Players set a ball launcher with four rotary controls in a small wired box. This is the box's upper half, with the panel.
- Datum: table z = 0, centre x = y = 0, cable end +y. It meets a lower half, wall 2, at z = 10; that half has a tongue 1.5 high and clearance holes for 2.9 x 9.5 screws at (±23.5, ±51).
- Inside: a circuit board, 40 x 115, with screw holes at (-11, 52) and (0, -52). Four potentiometers stand on it at x = 0, y = 35, 11, -13 and -37. Each is 10 high from the board to its shoulder and has an M7 bush 5 long with a 2 mm nut. Knobs are 17 across and turn 300 degrees.
- A 3 mm lamp at (-15, 44).
- A cable boot, neck 8.5, which the halves squeeze in a hole of 8, at x = 0, and a plug hole of 7.2 at x = 12.5 leave at the +y end, both centred on z = 10.
- To fit one hand: at most 70 x 135 x 35 without the knobs. Settings must be readable.
- 12,000 a year.

The panel is 2 thick, so the M7 bush, 5 long, still has 3 above it for the nut. With the panel's top at z = 30 the potentiometers' shoulders meet its underside at 28, and the board hangs at 18. The knobs' load then goes by the nuts straight into the panel, and two bosses hold the board's ends.

The outline is 120 long and 63.3 wide, drawn in to 52 at the middle so that a hand closes round it; inside, 48 is left for the 40 mm board.

It is an ABS shell, injection moulded, open at z = 10 and drafted 1 degree outside. Four screw bosses run down from the panel to the joint, each tied to the end wall by a rib. A rebate inside the edge takes the lower half's tongue.

Seven ticks, sunk 0.3 deep, stand round each knob over its 300 degrees. They come out of the tool, so they need no printing. But ticks alone don't tell which knob is which: four like knobs with like ticks set feed, swing, topspin and backspin, and the feed knob also switches the power. So each knob has its own symbol beside it, 7 across, centred at x = 18 and sunk 0.3 like the ticks: three balls for feed, a double arrow for swing, and a ball with an arrow over it for topspin or under it for backspin. A power sign of the same size stands on the feed knob's other side, near the lamp. All keep 3 clear of the ticks and of the panel's edge. Cable and plug get half holes in the edge.

The model, in CadQuery:

```python
"""Remote top."""

from math import radians, sqrt, tan
import cadquery as cq

DRAFT = 0.6  # degrees, on ribs, bosses and pilot holes
WALL = 2  # side walls and panel
RIB = 1.4
PILOT = 2.3
BOSS = 6.5
CONTROL_HOLES = [(-11, 52), (0, -52)]
REMOTE_W, REMOTE_L, REMOTE_H, REMOTE_WAIST, REMOTE_CORNER, REMOTE_EDGE = 64, 120, 30, 52, 4, 1
REMOTE_SPLIT = 10
REMOTE_SCREWS = [(x, y) for x in (-23.5, 23.5) for y in (-51, 51)]
KNOBS = [(0, 35 - 24 * k) for k in range(4)]  # power and feed, swing, topspin, backspin
KNOB_TURN, TICKS, TICK_AT, TICK = 300, 7, 10.5, (2, 0.6, 0.3)  # ticks round each knob: length, width, depth
SYMBOL_X = 18  # symbols beside the knobs, 7 across and as deep as the ticks
LAMP_AT = (-15, 44)
LAMP_D = 3
POT_FRONT = 10
POT_BUSH = 7
CONTROL_TOP = REMOTE_H - WALL - POT_FRONT
JACK_X = 12.5
JACK_HOLE = 7.2
BOOT_NECK = 8  # the hole, which squeezes the boot's neck of 8.5


def lean(height, angle=DRAFT):
    return abs(height) * tan(radians(angle))


def peg(places, d, z0, z1, draft=DRAFT):
    """Bosses or cored holes, d across at z0 and narrowing toward z1."""
    cone = cq.Solid.makeCone(
        d / 2,
        d / 2 - lean(z1 - z0, draft),
        abs(z1 - z0),
        cq.Vector(0, 0, 0),
        cq.Vector(0, 0, 1 if z1 > z0 else -1),
    )
    return (
        cq.Workplane("XY", origin=(0, 0, z0))
        .pushPoints(places)
        .eachpoint(lambda loc: cone.moved(loc), True)
    )


def bore(places, d, z0, z1):
    """Round holes, without draft."""
    return cq.Workplane("XY", origin=(0, 0, z0)).pushPoints(places).circle(d / 2).extrude(z1 - z0)


def pilot(places, z0, z1, d=PILOT):
    """Deep pilot holes, from their mouths at z0."""
    return peg(places, d + 0.1, z0, z1).add(lead_in(places, d, z0, 1 if z1 > z0 else -1))


def lead_in(places, d, z, way, size=0.4):
    """Chamfers the mouths of holes at z; way is +1 where the holes run upward."""
    return peg(places, d + 2 * size, z, z + way * (size + 0.1), draft=45)


def remote_section(z, inset):
    """The waisted outline."""
    sag = (REMOTE_W - REMOTE_WAIST) / 2 + 0.6
    hollow = (REMOTE_L ** 2 / 4 + sag ** 2) / (2 * sag)
    waist = REMOTE_WAIST / 2 - inset
    y = REMOTE_L / 2 - inset
    x = REMOTE_WAIST / 2 + hollow - sqrt((hollow + inset) ** 2 - y ** 2)
    outline = (
        cq.Workplane("XY", origin=(0, 0, z))
        .moveTo(-x, -y)
        .lineTo(x, -y)
        .threePointArc((waist, 0), (x, y))
        .lineTo(-x, y)
        .threePointArc((-waist, 0), (-x, -y))
        .close()
        .val()
    )
    return outline.fillet2D(REMOTE_CORNER - inset, outline.Vertices())


def remote_body(*levels):
    return cq.Workplane(obj=cq.Solid.makeLoft([remote_section(*level) for level in levels], True))


def remote_entries():
    """Holes for the cable's boot and the barrel plug, half in each shell."""
    face = cq.Workplane("XZ", origin=(0, REMOTE_L / 2 + 1, REMOTE_SPLIT))
    boot = face.circle(BOOT_NECK / 2).extrude(WALL + 1.5)
    jack = face.moveTo(JACK_X, 0).circle(JACK_HOLE / 2).extrude(WALL + 1.5)
    return boot.union(jack)


def knob_symbols():
    """Three balls for feed, with the power sign on the knob's other side; a double arrow for swing; a ball with an arrow over it for topspin, under it for backspin."""
    feed, swing, topspin, backspin = [y for x, y in KNOBS]
    depth = TICK[2]
    power = (
        cq.Sketch()
        .circle(3.5)
        .circle(2.7, mode="s")
        .push([(0, 2)])
        .rect(2.4, 4, mode="s")
        .reset()
        .push([(0, 1.75)])
        .rect(0.8, 3.5)
        .reset()
    )
    symbols = cq.Workplane("XY", origin=(-SYMBOL_X, feed, REMOTE_H)).placeSketch(power).extrude(-depth)
    symbols = symbols.union(
        cq.Workplane("XY", origin=(SYMBOL_X, feed, REMOTE_H))
        .pushPoints([(x, 0) for x in (-2.5, 0, 2.5)])
        .circle(1)
        .extrude(-depth)
    )
    symbols = symbols.union(
        cq.Workplane("XY", origin=(SYMBOL_X, swing, REMOTE_H))
        .polyline([(-3.5, 0), (-1.3, -1.3), (-1.3, -0.4), (1.3, -0.4), (1.3, -1.3), (3.5, 0), (1.3, 1.3), (1.3, 0.4), (-1.3, 0.4), (-1.3, 1.3)])
        .close()
        .extrude(-depth)
    )
    for y, s in ((topspin, 1), (backspin, -1)):
        symbols = symbols.union(
            cq.Workplane("XY", origin=(SYMBOL_X, y - 1.5 * s, REMOTE_H)).circle(2).extrude(-depth)
        )
        symbols = symbols.union(
            cq.Workplane("XY", origin=(SYMBOL_X, y + 2.2 * s, REMOTE_H))
            .polyline([(-3.5, -0.4), (1.3, -0.4), (1.3, -1.3), (3.5, 0), (1.3, 1.3), (1.3, 0.4), (-3.5, 0.4)])
            .close()
            .extrude(-depth)
        )
    return symbols


slope, panel = lean(REMOTE_H - REMOTE_SPLIT, 1), REMOTE_H - WALL

# ribs from the screw bosses into the end walls, narrowing downward
rib_start, rib_end = 51, REMOTE_L / 2 - 1.5
ribs = (
    cq.Workplane(cq.Plane((0, 0, panel), (1, 0, 0), (0, 0, -1)))
    .rarray(2 * 23.5, rib_start + rib_end, 2, 2)
    .rect(RIB, rib_end - rib_start)
    .extrude(panel - REMOTE_SPLIT - 3, taper=DRAFT)
)

top = (
    remote_body((REMOTE_SPLIT, 0), (REMOTE_H - REMOTE_EDGE, slope), (REMOTE_H, slope + REMOTE_EDGE))
    .cut(remote_body((REMOTE_SPLIT, WALL), (panel, WALL + slope)))
    .cut(remote_body((REMOTE_SPLIT, 0.95), (REMOTE_SPLIT + 1.7, 1)))  # rebate
    .union(peg(REMOTE_SCREWS, BOSS, panel, REMOTE_SPLIT))
    .union(ribs)
    .union(peg(CONTROL_HOLES, BOSS, panel, CONTROL_TOP))
    .cut(pilot(REMOTE_SCREWS, REMOTE_SPLIT, panel))
    .cut(pilot(CONTROL_HOLES, CONTROL_TOP, panel))
    .cut(bore(KNOBS, POT_BUSH + 0.3, panel, REMOTE_H))
    .cut(bore([LAMP_AT], LAMP_D + 0.2, panel, REMOTE_H))
)
for x, y in KNOBS:
    top = top.cut(
        cq.Workplane("XY", origin=(x, y, REMOTE_H))
        .polarArray(TICK_AT, 90 - KNOB_TURN / 2, KNOB_TURN, TICKS)
        .rect(TICK[0], TICK[1])
        .extrude(-TICK[2])
    )

result = top.cut(knob_symbols()).cut(remote_entries())
```
